- One side of a fork that straddles a 10 mm square post and swings on it. The other side is the main lever strip, 12 mm deep.
- Datum: pivot axis, and the fork's middle plane.
- Round the post and back to the tail, this part's inner face lies 5.4 mm from the middle plane.
- Ahead of the post it must lie flat against the main strip, whose face is in the middle plane. A 4 mm rivet joins them 38 mm ahead of the pivot.
- At the pivot, and at a chain pin 79 mm behind it, a pin with a 5.5 mm shoulder and a 4 mm end is hammered over on the outside. The shoulder must stop against the inner face.
- Swing: at least 34 degrees either way from level without touching the post.
- Load: half of an 88 N pull at the chain pin.
- 200 a year.

The part is a flat strip with one sideways step, so it is laser-cut from 2.5 mm S235, bent twice on a brake and drilled. It is 12 mm deep, to match the main strip, and 134 mm long.

The step begins 9.5 mm ahead of the pivot and moves the strip in by 5.4 mm, with two bends of 26 degrees. Placed there, its throat meets the post at about 37 degrees, just beyond the swing asked for, and serves as a stop. The bends' inside radius equals the thickness. The joining hole is more than 13 mm clear of the step.

All three holes are 4.2 mm. The pins' 5.5 mm shoulders cannot enter them, so hammering does not pull the fork shut.

At the pivot hole, 44 N × 79 mm = 3.5 N m over 57 mm³ gives 61 MPa.

The model, in CadQuery:

```python
"""Cheek."""

from math import cos, radians, sin
import cadquery as cq

HOLE_PLAY = 0.2  # the rivet and the pins' ends in their holes
POST_W = 10
STRIP_W, STRIP_T = 12, 2.5
FORK_GAP = POST_W + 0.8
FORK_W = FORK_GAP + 2 * STRIP_T
TAIL, CHAIN_ARM, JOIN_ARM = 86, 79, 38
CHEEK_END = 48
STEP_X, STEP_R, STEP_ANGLE = 9.5, 3.75, 26
RIVET_D = 4


def slope(offset, r1, r2, angle):
    """The straight between two opposite bends that together step aside by offset."""
    return (offset - (r1 + r2) * (1 - cos(radians(angle)))) / sin(radians(angle))


def step_points(left):
    """Ends of the two bends, on the side of the strip that lies left of its middle line."""
    s, c = sin(radians(STEP_ANGLE)), cos(radians(STEP_ANGLE))
    run = slope(FORK_GAP / 2, STEP_R, STEP_R, STEP_ANGLE)
    y = -(FORK_GAP + STRIP_T) / 2
    r1, r2 = STEP_R - left, STEP_R + left
    x1, y1 = STEP_X, y + STEP_R  # centre of the first bend
    x2, y2 = STEP_X + 2 * STEP_R * s + run * c, y + FORK_GAP / 2 - STEP_R  # and of the second
    return [(x1, y1 - r1), (x1 + r1 * s, y1 - r1 * c), (x2 - r2 * s, y2 + r2 * c), (x2, y2 + r2)]


low = step_points(-STRIP_T / 2)
high = step_points(STRIP_T / 2)

# The edge view of the bent strip
strip = (
    cq.Workplane("XY")
    .moveTo(-TAIL, low[0][1])
    .lineTo(*low[0])
    .tangentArcPoint(low[1], relative=False)
    .lineTo(*low[2])
    .tangentArcPoint(low[3], relative=False)
    .lineTo(CHEEK_END, low[3][1])
    .lineTo(CHEEK_END, high[3][1])
    .lineTo(*high[3])
    .tangentArcPoint(high[2], relative=False)
    .lineTo(*high[1])
    .tangentArcPoint(high[0], relative=False)
    .lineTo(-TAIL, high[0][1])
    .close()
    .extrude(STRIP_W / 2, both=True)
)

holes = (
    cq.Workplane("XZ")
    .pushPoints([(0, 0), (-CHAIN_ARM, 0), (JOIN_ARM, 0)])
    .circle((RIVET_D + HOLE_PLAY) / 2)
    .extrude(FORK_W, both=True)
)

result = strip.cut(holes)
```
